Design the shelf under one row of 40 tape feeders on a rolling cart; 1,200 are needed a year. Measured from the cart's middle and back from the front bolts, it lies on spacers on two 30 mm wide side rails under M6 bolts with 30 mm washers, 385 mm either side at 0 and 72 mm; on top it takes ten guide blocks from 8 to 82 mm (M3 screws every 32 mm, in rows at 14 and 76) and a wall's foot (nine M4 every 80 mm, at 120), and below a latch rail (five M3 every 160 mm, at 0) and a welded 304 tube, 50 x 20 x 734 mm, centred at 45. Feeders slide in over the front margin and weigh 650 N, acting 105 mm ahead of the front bolts; the shelf is wiped with isopropanol, mustn't shed paint and must lead static away.

The feeders hang out ahead of the shelf, so each end passes on 650 x (105 + 45) / 2 = 48,750 N mm of twist. The welded tube carries it along the row but stops 3 mm short of each rail, and there the plate works alone. It is 4 mm thick; 3 mm would twist (4/3)³ = 2.4 times as easily. The 4 mm also holds threads for the 49 guide and wall screws, without nuts.

Stainless 304 conducts, needs no paint and welds to the tube. A laser cuts the 804 x 180 mm outline, whose ends and front edge lie 2 mm outside the washers. The 9 x 7 mm bolt slots give 1.5 mm either way along the row for the rails' spacing. The screw holes are drilled and tapped after welding, because weld shrinkage would shift them. The latch rail's holes are countersunk on top, so feeder noses slide over the screw heads.

The part in FreeCAD (millimetres):

```python
"""Deck. x from the cart's middle; y runs back, with the front bolts at y = 80; z up from the deck's top."""

import FreeCAD as App
import Part
from FreeCAD import Vector

LENGTH = 800
TUBE = 30
LEG_X = (LENGTH - TUBE) / 2
PLATE = 4
CLEAR = {3: 3.4, 4: 4.5, 6: 6.6, 8: 9}  # ISO 273 clearance holes
SIDES = (-1, 1)
EDGE_R = 2  # sheet corners that hands pass
SLOTS, PITCH = 40, 16
DECK_L, DECK_W, DECK_Y = 804, 180, 63
DECK_BOLT_YS, DECK_SLOT = (80, 152), (9, 7)  # slots under the washers
WALL_SCREW_D, WALL_SCREW_PITCH, WALL_SCREW_Y = 4, 80, 200
WALL_SCREWS = [(i * WALL_SCREW_PITCH, WALL_SCREW_Y) for i in range(-4, 5)]
LATCH_SCREW_PITCH, LATCH_SCREW_Y = 160, 80
LATCH_SCREWS = [(i * LATCH_SCREW_PITCH, LATCH_SCREW_Y) for i in range(-2, 3)]
TAP_D, SINK_D = 3, 6.72  # thread and head of ISO 10642 M3
BLOCK_SLOTS = 4
BLOCK_Y = 125
BLOCKS, BLOCK_PITCH = SLOTS // BLOCK_SLOTS, BLOCK_SLOTS * PITCH
BLOCK_XS = [(i - (BLOCKS - 1) / 2) * BLOCK_PITCH for i in range(BLOCKS)]
BLOCK_SCREW_Y = 31
BLOCK_SCREWS = [(i * PITCH, j * BLOCK_SCREW_Y) for i in SIDES for j in SIDES]
GUIDE_SCREWS = [(x + u, BLOCK_Y + v) for x in BLOCK_XS for u, v in BLOCK_SCREWS]


def slot(x, y, length, width):
    r = width / 2
    c = length / 2 - r
    wire = Part.Wire([
        Part.LineSegment(Vector(x - c, y - r, 0), Vector(x + c, y - r, 0)).toShape(),
        Part.Arc(Vector(x + c, y - r, 0), Vector(x + c + r, y, 0), Vector(x + c, y + r, 0)).toShape(),
        Part.LineSegment(Vector(x + c, y + r, 0), Vector(x - c, y + r, 0)).toShape(),
        Part.Arc(Vector(x - c, y + r, 0), Vector(x - c - r, y, 0), Vector(x - c, y - r, 0)).toShape(),
    ])
    return Part.Face(wire).extrude(Vector(0, 0, -PLATE))


def deck_blank():
    blank = Part.makeBox(DECK_L, DECK_W, PLATE, Vector(-DECK_L / 2, DECK_Y, -PLATE))
    corners = [e for e in blank.Edges if abs(e.Length - PLATE) < 1e-6]
    blank = blank.makeFillet(EDGE_R, corners)
    return blank.cut([slot(i * LEG_X, y, *DECK_SLOT) for i in SIDES for y in DECK_BOLT_YS])


def holes(points, diameter):
    return [Part.makeCylinder(diameter / 2, PLATE, Vector(x, y, -PLATE)) for x, y in points]


deck = deck_blank()
deck = deck.cut(
    holes(GUIDE_SCREWS, TAP_D)
    + holes(WALL_SCREWS, WALL_SCREW_D)
    + holes(LATCH_SCREWS, CLEAR[3])
)
# 90 degree countersinks: as deep as their radius
sink_r = SINK_D / 2
deck = deck.cut([Part.makeCone(0, sink_r, sink_r, Vector(x, y, -sink_r)) for x, y in LATCH_SCREWS])

result = deck
Part.show(result)
```
